This part encloses a drone's flight controller and cameras, from a flat deck up to a cover rim 94 mm above it, where a 3 mm foam gasket is squeezed to 2. The rim is 92 mm wide in front, 116 mm wide 52 mm behind that, and 164 mm wide from 88 mm behind to the shell's back at 128 mm, with its corners rounded to 10 mm. Tapping screws of 2.9 mm come from below and above at the same points: 122 mm ahead of its back face and 36 mm off centre, and 13 mm ahead and 76 mm off centre. Two 1.35 kg packs are pushed home against the back. Their sockets, with round-ended bodies 10 × 22 mm that reach 8 mm in behind round-ended flanges 14 × 42 × 4.5 mm and screws 32 mm apart in height, sit 57 mm off centre and 45 mm up, and must not take that push. In front a 22 mm lens, 48 mm up, locates the camera module; two 12 mm lenses sit 71 mm up, 22 mm off centre. It must keep spray out; 150 a year.

So many bosses, seats and openings in a thin shell would need a mould with slides, which 150 a year won't repay. I have it sintered in PA12 and painted, with walls 1.6 mm thick.

The packs decide the back. Each socket's flange sits in a pocket 5 mm deep, so it lies 0.5 mm below the face and the pack stops on the shell. Behind the pockets are a 2 mm floor, 7 mm screw bosses, and two ribs right across the back, at the height of the screws, which stand 8.4 mm in from the wall and 3 mm from the pockets' floors.

The wall stands 92 mm high, 2 mm short of the cover, which leaves the gasket its room. At each screw point 6 mm posts rise through the foam to the cover, so the screws clamp plastic and not foam. The foot has no gasket: it is glued to the deck all round. The sockets' flanges have no gasket either, and spray that runs down behind a pack would creep under them to the controller, so each is bedded in neutral silicone sealant before it is screwed down. The middle lens gets a 22.2 mm hole to locate the module; the other two get 12.6 mm, so that they don't fight it. Sintering can leave a hole 0.3 mm small or large, and paint narrows it, so the middle one, which the program draws as finished, is sintered at 21.4 mm and opened to 22.2 mm after painting. Even a large one then leaves 0.5 mm to cut. The module is then glued to the wall, with an unbroken ring of glue round each of the three lenses, or spray would get in through their gaps. Shallow grooves mark the front corners.

CAD program (CadQuery, mm):

```python
"""Nose shell. Round the flight controller; the battery sockets are screwed into ribbed seats in its back.

x runs aft and z up: the deck lies at z = 72, the back face at x = 4, and y = 0 is the centre.
"""

import cadquery as cq

GLUE_GAP = 0.1
PRINT_GAP = 0.3
DECK_Z = 72
EAVES_Z = 166
NOSE_X, SHOULDER_X, TAIL_X, BODY_Y, BAY_Y = -124, 4, 174, 82, 24
NOSE_PLAN = [(NOSE_X, 46), (-72, 58), (-36, BODY_Y), (SHOULDER_X, BODY_Y)]
ROOF_CORNER = 10
NOSE_NOTCHES, NOSE_NOTCH = (105, 156), (14, 10, 0.6)  # in the nose's front corners: z; length, height, depth
CAMERAS = [((0, 120), 22), ((-22, 143), 12), ((22, 143), 12)]  # the pilot's, and a stereo pair, on the nose
LENS_GAPS = (GLUE_GAP, PRINT_GAP, PRINT_GAP)  # the pilot's lens locates the module; the pair has room, which the glue fills
# The pilot's hole is drawn as finished: for sintering its gap is -0.3, and it is opened to size after painting.
SHELL, UPRIGHT_WALL, RIB = 2, 1.6, 2
GASKET_GAP = 2
GASKET_POST = 6
PILOT_D = 2.3
PILOT_DEPTH = 10
PILOT_BOSS = 10
NOSE_SCREWS = [(-118, 36), (-118, -36), (-9, 76), (-9, -76)]
BATTERY_SIZE = (TAIL_X - SHOULDER_X, 66, 90)
RAIL_Z = 117
BATTERY_SOCKET = (10, 22, 8)
BATTERY_FLANGE, BATTERY_SINK = (14, 42, 4.5), 0.5  # sunk in the nose's back, so that a pack stops on the shell and not on its socket; bedded in sealant
FLANGE_SCREW = 16
FLANGE_BOSS = 7
NOSE_RIB = 9
BATTERY_Y = BAY_Y + BATTERY_SIZE[1] / 2
FAR = 100  # beyond any wall


def plan(half_outline, corner, z, height, inset=0):
    """A symmetric block from the (x, half-width) corners of one side."""
    corners = [(x, -y) for x, y in half_outline] + half_outline[::-1]
    block = (
        cq.Workplane("XY", origin=(0, 0, z))
        .polyline(corners)
        .close()
        .extrude(height)
        .edges("|Z")
        .fillet(corner)
    )
    if inset:
        block = block.faces("<Z").wires().toPending().offset2D(-inset).extrude(height, combine=False)
    return block


def screw_boss(gap=0):
    """For a tapping screw from z = 0; with a gap, only its post reaches through the gasket."""
    floor = cq.Workplane("XY")
    return (
        cq.Workplane("XY", origin=(0, 0, gap))
        .circle(PILOT_BOSS / 2)
        .extrude(PILOT_DEPTH + SHELL - gap)
        .union(floor.circle(GASKET_POST / 2).extrude(PILOT_DEPTH))
        .cut(floor.circle(PILOT_D / 2).extrude(PILOT_DEPTH))
    )


def shell_wall(outline, corner, z, height, thickness=UPRIGHT_WALL):
    return plan(outline, corner, z, height).cut(plan(outline, corner, z, height, thickness))


def upright_shell(outline, corner, screws, gap=0):
    """A wall from the deck to the cover or its gasket, with a screw boss at its foot and at its head."""
    shell = shell_wall(outline, corner, DECK_Z, EAVES_Z - DECK_Z - gap)
    foot = screw_boss()
    head = screw_boss(gap).rotate((0, 0, 0), (1, 0, 0), 180)
    for x, y in screws:
        shell = shell.union(foot.translate((x, y, DECK_Z))).union(head.translate((x, y, EAVES_Z)))
    return shell


FLANGE_SEAT = SHOULDER_X - BATTERY_SINK - BATTERY_FLANGE[2]
FLANGE_SCREWS = [(side * BATTERY_Y, RAIL_Z + way * FLANGE_SCREW) for side in (-1, 1) for way in (-1, 1)]
BAYS = [(side * BATTERY_Y, RAIL_Z) for side in (-1, 1)]


def socket_section(x, gap=0, size=BATTERY_SOCKET):
    """The battery connectors' round-ended bodies, or their flanges, in y and z."""
    return (
        cq.Workplane("YZ", origin=(x, 0, 0))
        .pushPoints(BAYS)
        .slot2D(size[1] + 2 * gap, size[0] + 2 * gap, 90)
    )


back = SHOULDER_X - 1
seats = (
    socket_section(back, PRINT_GAP + UPRIGHT_WALL, BATTERY_FLANGE)
    .extrude(FLANGE_SEAT - SHELL - back)
    .pushPoints(FLANGE_SCREWS)
    .circle(FLANGE_BOSS / 2)
    .extrude(FLANGE_SEAT - PILOT_DEPTH - SHELL - back)
    .pushPoints([(0, RAIL_Z - FLANGE_SCREW), (0, RAIL_Z + FLANGE_SCREW)])
    .rect(2 * BODY_Y, RIB)
    .extrude(-NOSE_RIB)
    .intersect(plan(NOSE_PLAN, ROOF_CORNER, DECK_Z, EAVES_Z, UPRIGHT_WALL / 2))
)

nose = (
    upright_shell(NOSE_PLAN, ROOF_CORNER, NOSE_SCREWS, GASKET_GAP)
    .union(seats)
    .cut(socket_section(FLANGE_SEAT, PRINT_GAP, BATTERY_FLANGE).extrude(FAR))
    .cut(socket_section(FLANGE_SEAT, PRINT_GAP).extrude(-PILOT_DEPTH))
    .cut(
        cq.Workplane("YZ", origin=(FLANGE_SEAT, 0, 0))
        .pushPoints(FLANGE_SCREWS)
        .circle(PILOT_D / 2)
        .extrude(-PILOT_DEPTH)
    )
)
for (at, d), gap in zip(CAMERAS, LENS_GAPS):
    lens = cq.Workplane("YZ", origin=(NOSE_X, 0, 0)).center(*at).circle(d / 2 + gap)
    nose = nose.cut(lens.extrude(UPRIGHT_WALL))

length, height, depth = NOSE_NOTCH
for z in NOSE_NOTCHES:
    front_corners = (
        cq.Workplane("XY", origin=(0, 0, z))
        .pushPoints([(NOSE_X, side * NOSE_PLAN[0][1]) for side in (-1, 1)])
        .box(2 * length, length, height)
    )
    nose = nose.cut(shell_wall(NOSE_PLAN, ROOF_CORNER, z - height / 2, height, depth).intersect(front_corners))

result = nose
```
